Two of these carry a 39 kg robot from its neck deck to a lifting handle behind its back, one at each side of the deck. Positions are seen from the side, from the middle of the deck's top edge.

- Deck: 8 mm thick, with M4 threads in its edge at 23 mm behind, 0 and 23 mm ahead, 4 mm down.
- Back plate, to be cleared: 39 to 43 mm behind, its top 2 mm up.
- Handle foot: 12 mm wide, centred 86 mm behind and 4 mm down, on a face that looks backward and 22° up. Two M4 screws, 5.5 mm either side of its centre, enter here.
- A back shell's M3 screw enters the same face, 19 mm above that centre.
- Two M3 spacers for a shoulder panel stand on the outer side, 9 mm ahead, 11 and 23.5 mm down.
- Load: 574 N upward on each bar, 133 mm behind.
- 1,800 a year.

Everything that the bar joins lies in one upright plane, so it is a flat profile milled from 12 mm 7075-T6 plate. All side holes go straight through and the end threads lie in mid-thickness, so the same piece fits left and right.

The profile climbs over the back plate with 1.5 mm to spare. That is its weakest place, about 16.5 mm deep. The load stands 91 mm behind it: 574 × 0.091 = 52 N m, which gives about 95 MPa. Ahead of it the bar deepens again toward the deck.

Three M4 screws hold it to the deck. At full load the rear one takes about 1.8 kN across its axis, more than friction holds, so it bears in shear at some 210 MPa. A lobe below the deck reaches down to the panel's two spacers. The rear end is cut to the 22° lean, and is tall enough for the handle's two threads and the shell's screw above them.

CAD program (FreeCAD, mm):

```python
"""Hoist bar. Reaches from the side of the neck deck over the back plate to the handle, so that no shell bears the robot when it is lifted or hung. Drawn with its end upright: turned by 22° about the origin, which lies 304 mm below the middle of the deck's top edge while the robot stands upright. X is forward, Z up, and Y counts from the robot's middle."""

import math
import FreeCAD as App
import Part
from FreeCAD import Vector

WALL = 2


def outline(*corners):
    """A face square to Y, at the bar's inner side, through corners (x, z) or (x, z, fillet radius)."""
    points, edges, ends = [Vector(c[0], HOIST_Y[0], c[1]) for c in corners], [], []
    for k, corner in enumerate(corners):
        p = points[k]
        into, out = (p - points[k - 1]).normalize(), (points[(k + 1) % len(points)] - p).normalize()
        turn = into.getAngle(out)
        r = corner[2] if len(corner) > 2 else 0
        reach = r * math.tan(turn / 2)
        middle = p + (out - into).normalize() * (r / math.cos(turn / 2) - r) if r else None
        ends.append((p - into * reach, middle, p + out * reach))
    for k, (start, middle, end) in enumerate(ends):
        edges.append(Part.LineSegment(ends[k - 1][2], start).toShape())
        if middle is not None:
            edges.append(Part.Arc(start, middle, end).toShape())
    return Part.Face(Part.Wire(edges))


HOIST_Y = (36, 48)  # inner and outer face of each hoist bar, and of the handle's leg on it
HANDLE_FOOT = -192
HANDLE_Z = (235, 257)
UPPER_BACK_SCREW_Z = HANDLE_Z[1] + 8
PANEL_SCREWS = [(9, z) for z in (280.5, 293)]
BACK_LEAN = 22
THREADS = {3: (0.5, 3.4), 4: (0.7, 4.5)}  # pitch, clearance hole


def clear(x, z, d):
    """A clearance hole across the bar, at (x, z) of the upright robot."""
    x, z = leaning(x, z)
    return Part.makeCylinder(THREADS[d][1] / 2, HOIST_Y[1] - HOIST_Y[0], Vector(x, HOIST_Y[0], z), Vector(0, 1, 0))


def tapped(z, d, length, grip):
    """A threaded hole in the bar's upright end, for a screw that clamps a thickness of grip."""
    pitch = THREADS[d][0]
    depth = length - grip + 1.5 * pitch
    mouth, inward = Vector(HANDLE_FOOT, sum(HOIST_Y) / 2, z), Vector(1, 0, 0)
    thread = Part.makeCylinder(d / 2, depth, mouth, inward)
    return thread.fuse(Part.makeCylinder((d - pitch) / 2, depth + 2 * pitch, mouth, inward))


NECK_FACE = 305
DECK_T = 8
HANDLE_SCREWS_Z = [sum(HANDLE_Z) / 2 + z for z in (-5.5, 5.5)]


def leaning(x, z, *more):
    """A point (x, z) of the upright robot, turned into the frame in which the bar is drawn."""
    point = App.Rotation(Vector(0, 1, 0), -BACK_LEAN).multVec(Vector(x, 0, z))
    return (point.x, point.z, *more)


top, over = NECK_FACE - 1, NECK_FACE + 3
under = [(-48, over, 5.5), (-37, over, 5.5), (-30, top - 14, 4), (-10, top - 14, 8), (2, top - 28, 4), (16, top - 28, 4), (29, top - 9, 4), (29, top + 1, 2)]
back = [(-2, top + 1, 20), (-30, over + 18, 16)]
profile = outline(*[leaning(*c) for c in under + back], (HANDLE_FOOT, HANDLE_Z[1] + 13, 1), (HANDLE_FOOT, HANDLE_Z[0]), (HANDLE_FOOT + 17, HANDLE_Z[0], 6))
bar = profile.extrude(Vector(0, HOIST_Y[1] - HOIST_Y[0], 0))

# Those that hold a hoist bar on the neck deck, and those that hold the standoffs of a shoulder panel on the bar
holes = [clear(x, NECK_FACE - 1 - DECK_T / 2, 4) for x in (-23, 0, 23)]
holes += [clear(x, z, 3) for x, z in PANEL_SCREWS]
holes += [tapped(z, 4, 40, 30) for z in HANDLE_SCREWS_Z]
holes.append(tapped(UPPER_BACK_SCREW_Z, 3, 6, WALL))
for hole in holes:
    bar = bar.cut(hole)

result = bar
Part.show(result)
```
